This part holds the drive of a syringe pump to the inside of a robot's upright end plate. Datum: the plate's inner face and the lead screw's axis, 34.5 mm inside it; heights are above the bench.

- Motor: 42 mm square, on top, face at 161 mm, pilot 22 mm, M3 threads on a 31 mm square. Its shaft is the lead screw.
- Rail: 9 mm wide, 103 mm long, centred at 100 mm, M3 screws at 60, 100 and 140 mm. With its block it is 10 mm high, and the block's face must stand 16 mm inside the plate. The rail must run true to the screw.
- A tongue passes from 12 to 20 mm behind the axis, between 49 and 118 mm.
- Plate holes for M4: 15 mm ahead at 52 and 140 mm; 15 mm behind at 140 mm.
- Buffer pin, 4 mm: 7.5 mm ahead, at 44 mm.
- Home switch under the motor: M3 screws 19 mm apart, 50 mm inside.
- Peak thrust 120 N.
- Room: 23 mm ahead, 25 mm behind; deck at 30 mm.
- 60 a year.

Rail and screw bind if they aren't parallel, so both seats belong on one piece. I saw a 42 mm slice from a thick extruded aluminium angle and mill the rail's seat, then the motor's seat square to it.

Both legs finish 6 mm thick, which puts the 10 mm high rail block at the 16 mm asked for. A rib 1 mm high gives the rail an edge to be pushed against.

The thrust bends the short leg. At its root, 120 N × 28.5 mm over a section of 42 × 6 mm gives 3,420/252 = 14 MPa, and the leg moves about 0.02 mm at the screw.

The rear edge of the long leg is cut back to 11 mm behind the axis, up to 120 mm, so the tongue passes with 1 mm beside it and 2 mm above. The buffer's pin has a reamed press hole. The M4 and M3 threads go right through, so they are quick to tap.

CAD program (CadQuery, mm):

```python
"""Pump frame. The seats of rail and motor are milled square to each other, out of a thicker angle"""

import cadquery as cq

UP = (0, 0, 1)
LEFT = (-1, 0, 0)
SIDES = (-1, 1)
CLEARANCE = {3: 3.4, 4: 4.5}
LEAD_IN = 0.3
RIB_H, RIB_W = 1, 3  # the edge that a profile rail is pushed against
SYRINGE_RANGE = (-60, 0)
NEMA17 = dict(side=42, square=31, pilot=22, pilot_h=2, shaft=5, out=24, screw=3)
RAIL_W = 9
RAIL_PITCH = 20
RUNNER_L = 40
SWITCH_PITCH = 19
BUMPER_D = 10
BUMPER_ASIDE, BUMPER_OVERRUN = 7.5, 1  # it stands beside the rail's middle, where the block's end face is solid
REST_TIGHT = 3.98
PUMP_Z0 = 38
PUMP_Z1 = 161
PUMP_W = 42
PUMP_REACH = 56
PUMP_T = 6
PUMP_NOTCH_Y, PUMP_NOTCH_Z = 11, 120
PUMP_SCREWS = [(-15, 52), (-15, 140), (15, 140)]
PUMP_RAIL_HOLES = 5
PUMP_RAIL_Z = 100
PUMP_RIB_Z = (50, 135)
RUNNER_Z = PUMP_RAIL_Z - SYRINGE_RANGE[0] / 2
LEAD_X = -34.5
PUMP_SWITCH_X = LEAD_X - 15.5


def slab(x, y, z):
    """A box between two values on each axis."""
    return (
        cq.Workplane("XY")
        .box(abs(x[1] - x[0]), abs(y[1] - y[0]), abs(z[1] - z[0]), centered=False)
        .translate((min(x), min(y), min(z)))
    )


pump_rail = cq.Workplane(cq.Plane(origin=(-PUMP_T, 0, PUMP_RAIL_Z), xDir=UP, normal=LEFT))
pump_motor = cq.Workplane("XY", origin=(LEAD_X, 0, PUMP_Z1))
pump_switch = cq.Workplane("XY", origin=(PUMP_SWITCH_X, 0, PUMP_Z1))
pump_bumper_z = RUNNER_Z + SYRINGE_RANGE[0] - RUNNER_L / 2 - BUMPER_OVERRUN - BUMPER_D / 2

pump_rail_screws = [((k - (PUMP_RAIL_HOLES - 1) / 2) * RAIL_PITCH, 0) for k in range(0, PUMP_RAIL_HOLES, 2)]

frame = (
    cq.Workplane("YZ")
    .polyline([
        (-PUMP_W / 2, PUMP_Z0), (PUMP_NOTCH_Y, PUMP_Z0), (PUMP_NOTCH_Y, PUMP_NOTCH_Z), (PUMP_W / 2, PUMP_NOTCH_Z),
        (PUMP_W / 2, PUMP_Z1 - PUMP_T), (-PUMP_W / 2, PUMP_Z1 - PUMP_T),
    ])
    .close()
    .extrude(-PUMP_T)
    .union(slab((-PUMP_T - RIB_H, -PUMP_T), (RAIL_W / 2, RAIL_W / 2 + RIB_W), PUMP_RIB_Z))
    # the cutter keeps clear of the short leg
    .union(slab((-PUMP_T - RIB_H, -PUMP_T), (-PUMP_W / 2, PUMP_W / 2), (PUMP_Z1 - PUMP_T - 2, PUMP_Z1 - PUMP_T)))
    .union(slab((-PUMP_REACH, 0), (-PUMP_W / 2, PUMP_W / 2), (PUMP_Z1 - PUMP_T, PUMP_Z1)))
)

frame = (
    frame.copyWorkplane(pump_rail)
    .pushPoints(pump_rail_screws)
    .hole(3, PUMP_T)
    .copyWorkplane(pump_rail)
    .pushPoints([(pump_bumper_z - PUMP_RAIL_Z, -BUMPER_ASIDE)])
    .cskHole(REST_TIGHT, REST_TIGHT + 2 * LEAD_IN, 90, PUMP_T)
    .copyWorkplane(cq.Workplane("YZ"))
    .pushPoints(PUMP_SCREWS)
    .hole(4, PUMP_T)
)

frame = (
    frame.copyWorkplane(pump_motor)
    .pushPoints([(0, 0)])
    .hole(NEMA17["pilot"] + 0.2, PUMP_T)  # NEMA 17
    .copyWorkplane(pump_motor)
    .rarray(NEMA17["square"], NEMA17["square"], 2, 2)
    .hole(CLEARANCE[3], PUMP_T)
    .copyWorkplane(pump_switch)
    .pushPoints([(0, s * SWITCH_PITCH / 2) for s in SIDES])
    .hole(3, PUMP_T)
)

result = frame
```
